In a battery tray, this contact joins the plus end of one AA cell to the minus spring of a cell in the other column, one row away.

Origin midway between the two cells, on the plastic seat that the contact lies against, Z toward the cells. The cells' axes are 14.6 mm apart across the tray and 15.7 mm apart in height. The plus nub, 5.1 mm across, must be met at Z = 1.3, through a 6.2 mm window in the seat. At the other end an 8.1 mm window admits a coil spring, 6.6 mm outside and 5.4 inside, which is soldered to the contact and must be centred. The seat's round-ended rim is 8.5 mm wide inside and will be formed 0.4 mm over the contact's edge. A parallel contact lies 10.7 mm away, centre line to centre line.

The spring presses with about 6 N. Current is 0.3 A, or 0.85 A at stall. 60,000 a year.

The distance between the two cell axes is √(14.6² + 15.7²) = 21.4 mm, and that sets the length. The rim sets the width: a round-ended strip of 8.4 mm has 0.05 mm all round and leaves 2.3 mm to the parallel contact.

I stamp it from 0.38 mm DC01 steel in a progressive die and nickel-plate it against corrosion. Steel takes solder and carries under 1 A easily at this width.

A hollow bump, 1.3 mm high, stands at each end. At the plus end its 2.6 mm flat top meets the nub through the window. At the minus end its 5.2 mm foot sits inside the spring's 5.4 mm bore and centres it for soldering. With two equal bumps the strip can go in either way round.

The edge stays flat for the rim to fold over. A 1.5 mm hole in the middle is the die's pilot.

CAD program (FreeCAD, mm):

```python
"""Slanted bridge."""

from math import hypot
import FreeCAD as App
import Part
from FreeCAD import Vector

CELL_X = 7.3
CELL_PITCH = 15.7
CONTACT_T = 0.38
CONTACT_W = 8.4
BUMP, BUMP_H, CONTACT_HOLE = 2.6, 1.3, 1.5
SLANTED_SPAN = hypot(2 * CELL_X, CELL_PITCH)


def contact_outline(span, width=CONTACT_W):
    """A strip round two bumps that lie that far apart."""
    x, r = span / 2, width / 2
    edges = [
        Part.LineSegment(Vector(-x, -r, 0), Vector(x, -r, 0)).toShape(),
        Part.Arc(Vector(x, -r, 0), Vector(x + r, 0, 0), Vector(x, r, 0)).toShape(),
        Part.LineSegment(Vector(x, r, 0), Vector(-x, r, 0)).toShape(),
        Part.Arc(Vector(-x, r, 0), Vector(-x - r, 0, 0), Vector(-x, -r, 0)).toShape(),
    ]
    return Part.Face(Part.Wire(edges))


span = SLANTED_SPAN

plate = contact_outline(span).extrude(Vector(0, 0, -CONTACT_T))
bumps = [
    Part.makeCone(BUMP / 2 + BUMP_H, BUMP / 2, BUMP_H, Vector(x, 0, 0))
    for x in (-span / 2, span / 2)
]
plate = plate.fuse(bumps)
for bump in bumps:
    plate = plate.cut(bump.translated(Vector(0, 0, -CONTACT_T)))
plate = plate.cut(Part.makeCylinder(CONTACT_HOLE / 2, 2 * CONTACT_T, Vector(0, 0, -CONTACT_T)))

result = plate.removeSplitter()
Part.show(result)
```
